A carrying case needs a thumb latch in its front wall that holds the lid shut and lets it snap closed by itself.

Datum: case centre on the table, front at −y, z up, mm.
- Pivot cradles at x ±23, axis y −78.2, z 4.2, for a 2.4 pin; end stops at x ±25.2. The cradles are open at the top; two ribs under the case's tray keep the pin down, with 0.1 of play.
- Coil spring, 4 outside and 2.8 inside, pushes forward with 16 N at z 9.2, rate 9.4 N/mm.
- Wall opening for the button: 23.4 wide, from z 23.5 up to the rim; wall face y −82.
- Inner face of the same wall: y −79.7 at the rim, −79.44 at the pivot; it stops the lever and backs the pin. The rim, which ends at z 29, is cut away 44 wide for the tab and the hooks.
- Lid liner: inner face y −79.75, with two eyes 6 wide and 1.8 high at x ±17.5, lower edge z 27.9.
- A rubber bumper in the lid presses 4 N down on the latch at y −77.7, z 29. With the case lifted by its lid, the latch carries about 6 N.
- Thumb force at most 6 N.
- 50,000 a year.

Button, hooks and pivot can be one rocking lever, so a single acetal moulding does the job. Acetal slides well in the cradles and on the lid without grease.

The spring acts 5 mm above the pivot and the thumb about 21 mm above it, so 16 N becomes 3.8 N at the button. The hooks reach y −80.5, 0.75 mm into the eyes, with 0.3 mm of play under them. The button stands 0.9 mm proud. Pressed flush, it moves the hooks, 24 mm above the pivot, by about 1.0 mm, so they are free before the thumb meets the wall. Ramps at 45° on the hooks let the closing lid push the lever back.

A 25 mm tab in the rim takes the bumper. The stem is only 1.2 mm thick, so two ribs 2.2 mm deep stiffen it beside the spring, and a stub centres the coil. The button is hollowed from behind to keep its walls thin.

The model, in build123d:

```python
"""Latch."""

from functools import cache
from math import radians, tan
from build123d import *

DRAFT = 0.6
RIB_DRAFT = 1
CASE_W = 164
SEAM_Z = 27
LIP_H = 2
LIP_Z = SEAM_Z + LIP_H
LIP_OUT = 80.65
LIP_IN = 79.7
TAB_W = 25
BUTTON_W = 23
BUTTON_Z = SEAM_Z - 3.3
BUTTON_TOP = SEAM_Z - 0.4
BUTTON_PROUD = 0.9  # so a thumb frees the hooks before it meets the wall
HOOK_X = 17.5
HOOK_W = 5.4
HOOK_Z = SEAM_Z + 1.2
HOOK_TIP = 80.5
HOOK_RAMP = 1.35
LATCH_W = 42
LATCH_BAR_Z = SEAM_Z - 4.5
LATCH_BACK = -78.2
LATCH_PIVOT = (LATCH_BACK, 4.2)
LATCH_PIN = (2.4, 50)
STEM_RIB = (5, 1.2, 2.2)  # place, width and depth
SPRING_Z = 9.2
SPRING = dict(wire=0.6, outer=4, active_coils=3.5, free_length=6.7, fitted_length=5)  # 16 N, which is 4 N at the button


def slope(angle):
    return tan(radians(angle))


def stud(diameter, start, end, draft=RIB_DRAFT):
    """A round boss, pin or hole along Z that narrows from start to end."""
    with BuildPart() as cone:
        with BuildSketch(Plane.XZ):
            Polygon((0, start), (diameter / 2, start), (diameter / 2 - abs(end - start) * slope(draft), end), (0, end), align=None)
        revolve(axis=Axis.Z)
    return cone.part


def spur(x0, x1, z0, z1, start, end, draft=RIB_DRAFT):
    """A rib or block along Y that narrows from start to end."""
    with BuildPart() as block:
        with BuildSketch(Plane(((x0 + x1) / 2, start, (z0 + z1) / 2), x_dir=(1, 0, 0), z_dir=(0, end - start, 0))):
            Rectangle(abs(x1 - x0), abs(z1 - z0))
        extrude(amount=abs(end - start), taper=draft)
    return block.part


def latch_button(grow, front, back, draft=0):
    """The outline of the latch's button, round at the bottom, from front to back."""
    with BuildPart() as button:
        with BuildSketch(Plane.XZ.offset(-back)) as face:
            with Locations((0, BUTTON_Z - grow)):
                Rectangle(BUTTON_W + 2 * grow, BUTTON_TOP - BUTTON_Z + 5.5 * grow, align=(Align.CENTER, Align.MIN))
            fillet(face.vertices().group_by(Axis.Y)[0], 2.7 + grow)
        extrude(amount=back - front, taper=draft)
    return button.part


def button_coring():
    """It hollows the latch's button from behind."""
    return spur(2.5 - BUTTON_W / 2, BUTTON_W / 2 - 2.5, BUTTON_Z + 0.9, BUTTON_TOP - 0.9, LATCH_BACK, -CASE_W / 2 + 0.7, DRAFT)


@cache
def make_latch():
    pivot_y, pivot_z = LATCH_PIVOT
    front = -LIP_IN + 0.06
    with BuildPart() as latch:
        with BuildSketch(Plane.XZ.offset(-LATCH_BACK)):  # the stem
            with Locations((0, pivot_z)):
                Rectangle(LATCH_W, LATCH_BAR_Z - pivot_z, align=(Align.CENTER, Align.MIN))
        extrude(amount=LATCH_PIN[0] / 2 - 0.02)
        with BuildSketch(Plane.XZ.offset(-LATCH_BACK)):
            with Locations((0, LATCH_BAR_Z)):
                Rectangle(LATCH_W, LIP_Z - LATCH_BAR_Z, align=(Align.CENTER, Align.MIN))
        extrude(amount=LATCH_BACK - front)
        with BuildSketch(Plane.YZ):  # two ribs stiffen the stem at the spring; the base's wall backs the pivot all along
            Polygon((LATCH_BACK, pivot_z), (LATCH_BACK + STEM_RIB[2], SPRING_Z - 2), (LATCH_BACK + STEM_RIB[2], SPRING_Z + 2), (LATCH_BACK, LATCH_BAR_Z), align=None)
        stem_rib = extrude(amount=STEM_RIB[1] / 2, both=True, mode=Mode.PRIVATE)
        with GridLocations(2 * STEM_RIB[0], 0, 2, 1):
            add(stem_rib)
        add(latch_button(0, -CASE_W / 2 - BUTTON_PROUD, front, DRAFT))
        add(button_coring(), mode=Mode.SUBTRACT)
        with BuildSketch(Plane.XY.offset(SEAM_Z - 0.5)) as cap:  # the tab in the rim
            with Locations((0, -LIP_OUT)):
                Rectangle(TAB_W, 3.6, align=(Align.CENTER, Align.MIN))
            fillet(cap.vertices().group_by(Axis.Y)[-1], 3)
        extrude(amount=LIP_H + 0.5)
        with BuildSketch(Plane.YZ):  # the hooks; their ramp, at 45 degrees, still meets a lid that lands 0.6 too far in
            top = HOOK_Z + 0.2 + HOOK_RAMP
            Polygon((LATCH_BACK, HOOK_Z), (LATCH_BACK, top), (HOOK_RAMP - HOOK_TIP, top), (-HOOK_TIP, HOOK_Z + 0.2), (-HOOK_TIP, HOOK_Z), align=None)
        hook = extrude(amount=HOOK_W / 2, both=True, mode=Mode.PRIVATE)
        with GridLocations(2 * HOOK_X, 0, 2, 1):
            add(hook)
        with Locations(Location((0, pivot_y, pivot_z), (0, 90, 0))):
            Cylinder(LATCH_PIN[0] / 2, LATCH_PIN[1])
        with Locations(Location((0, LATCH_BACK, SPRING_Z), (-90, 0, 0))):
            add(stud(SPRING["outer"] - 2 * SPRING["wire"] - 0.2, 0, 1.8, 5))
    return latch.part


result = make_latch()
```
